One of two arms that carry a crawler's tilting camera pod. x runs ahead of the pan axis, z up from the floor.

- Root: screwed to the end of an 8 mm plate, x = 16 to 24, z = 110 to 180, with M4 threads at x = 20, z = 120, 145 and 170.
- Pivot at (158, 223): a hollow M24 stub with a flat on top, 11 mm from its axis, clamped by a 32 mm nut. It must not turn.
- A motor's cable cap, 26 mm across, passes through at (49.2, 143.9). The motor slides 0.75 mm either way from there, toward the pivot or away, to tension its belt.
- An M6 stop screw at (135.4, 206.5) is hit with 87 N: the pod's clutch slips at 2.1 N m, and the pod meets the screw at a lever of 24.2 mm.
- A cable clip's M4 screw at (40, 162) and a stiffening angle's M3 screw at (37, 175) need threads.

The arm's share of the pod is 8 N. It works in sea water. We build five a year.

With 8 N to carry, strength doesn't set the thickness; the threads do. In 4 mm of 5052 the clip's M4 screw finds nearly six turns, so no nut is needed behind it.

The arm is laser cut and painted. Its root is as high as the plate that it joins, 70 mm, with three 4.5 mm holes. From there two straight edges run tangent to a 24 mm radius round the pivot, with 20 mm fillets at the bends.

The pivot hole is D-shaped, 24.2 mm across with its flat 11.1 mm above the centre. The stub has 0.1 mm of play and can't turn, whatever the nut does. About 12 mm of metal remain round the hole.

A 28 mm hole lets the motor's cable cap through with 1 mm to spare all round while the motor is in the middle of its slot. At either end of the slot 0.25 mm is left on one side, and the cap still passes. The stop screw has a close 6.1 mm hole, so that the stop keeps its place.

CAD program (OpenSCAD, mm):

```openscad
// Cable arm, drawn flat: y here is the brief's z, and z runs through the thickness from the outer face, where the nut sits.

$fn = 96;
eps = 0.01;

CLEAR_M4 = 4.5;

function polar(radius, angle) = radius * [cos(angle), sin(angle)];

// Centre distance of two pulleys under an endless belt.
function belt_span(teeth, small, large) =
    let (free = T5 * (teeth - (small + large) / 2))
    (free + sqrt(pow(free, 2) - 8 * pow(T5 * (large - small) / (2 * PI), 2))) / 4;

CAP_D = 26;
T5 = 5;
LARGE_TEETH = 28;
TILT_TEETH = 14;
TILT_BELT = 75;
STOP_M = 6;  // the stops are the heads of socket screws
STOP_D = 10;
REACH = 158;
TILT_Z = 223;
TILT_RANGE = 300;
ARM_ANGLE = 36;
ARM_T = 4;
ARM_BOSS_R = 24;
ARM_HEEL = 14;
ARM_KNEE_TOP = 40;
ARM_KNEE_BOTTOM = 52;
ARM_KNEE_R = 20;
ARM_HEEL_R = 2;
YOKE_BOTTOM = 110;
YOKE_H = 70;
BACK_AT = 16;
BACK_T = 8;
TILT_SPAN = belt_span(TILT_BELT, TILT_TEETH, LARGE_TEETH);
TILT_MOTOR = [REACH, TILT_Z] - polar(TILT_SPAN, ARM_ANGLE);
ARM_SCREWS = [10, 35, 60];
CORNER_H = 10;
CORNER_SCREW = 13;
ARM_CORNER_TAP = [BACK_AT + BACK_T + CORNER_SCREW, YOKE_BOTTOM + YOKE_H - CORNER_H / 2];
CLIP_AT = [29, 162];
CLIP_REACH = 11;
CLIP_SCREW = CLIP_AT + [CLIP_REACH, 0];
TAB_W = 18;
TILT_STOP_R = (TAB_W + STOP_D) / 2 / sin(180 - TILT_RANGE / 2);
TILT_STOP = [REACH, TILT_Z] - polar(TILT_STOP_R, ARM_ANGLE);
TRUNNION_M = 24;
TRUNNION_FLAT = 11;

// Angle on the circle where a line from point touches it.
function tangent(point, centre, radius, side) =
    let (d = point - centre)
    atan2(d.y, d.x) + side * (90 - asin(radius / norm(d)));

// Points of an arc that starts at angle from and turns by sweep.
function arc(centre, radius, from, sweep) =
    let (n = ceil($fn * abs(sweep) / 360))
    [for (i = [0:n]) centre + polar(radius, from + sweep * i / n)];

// Points that round the corner p on the way from a to b.
function fillet(a, p, b, radius) =
    let (
        u = (a - p) / norm(a - p),
        v = (b - p) / norm(b - p),
        half = acos(u * v) / 2,
        turn = cross(-u, v) > 0 ? 1 : -1,
        centre = p + (u + v) / norm(u + v) * radius / sin(half)
    )
    arc(centre, radius, atan2(-u.y, -u.x) - 90 * turn, turn * (180 - 2 * half));

module hole(at, d) {
    translate([at.x, at.y, -eps])
        cylinder(d = d, h = ARM_T + 2 * eps);
}

module yoke_arm() {
    pivot = [REACH, TILT_Z];
    top = YOKE_BOTTOM + YOKE_H;
    knee_top = [ARM_KNEE_TOP, top];
    heel_top = [ARM_HEEL, top];
    heel_bottom = [ARM_HEEL, YOKE_BOTTOM];
    knee_bottom = [ARM_KNEE_BOTTOM, YOKE_BOTTOM];
    upper = tangent(knee_top, pivot, ARM_BOSS_R, -1) + 360;
    lower = tangent(knee_bottom, pivot, ARM_BOSS_R, 1);

    difference() {
        linear_extrude(ARM_T)
            polygon(concat(
                arc(pivot, ARM_BOSS_R, lower, upper - lower),
                fillet(pivot + polar(ARM_BOSS_R, upper), knee_top, heel_top, ARM_KNEE_R),
                fillet(knee_top, heel_top, heel_bottom, ARM_HEEL_R),
                fillet(heel_top, heel_bottom, knee_bottom, ARM_HEEL_R),
                fillet(heel_bottom, knee_bottom, pivot + polar(ARM_BOSS_R, lower), ARM_KNEE_R)
            ));
        hole(ARM_CORNER_TAP, 3);
        for (h = ARM_SCREWS)
            hole([BACK_AT + BACK_T / 2, YOKE_BOTTOM + h], CLEAR_M4);
    }
}

// A hole with 0.1 of play all round a shaft that has a flat at x.
module d_hole(d, flat) {
    difference() {
        circle(d / 2 + 0.1);
        translate([flat + 0.1, -d / 2])
            square(d);
    }
}

difference() {
    yoke_arm();
    translate([REACH, TILT_Z, -eps])
        rotate(90)
            linear_extrude(ARM_T + 2 * eps)
                d_hole(TRUNNION_M, TRUNNION_FLAT);
    hole(TILT_MOTOR, CAP_D + 2);  // the potted cap passes
    hole(TILT_STOP, STOP_M + 0.1);
    hole(CLIP_SCREW, 4);
}
```
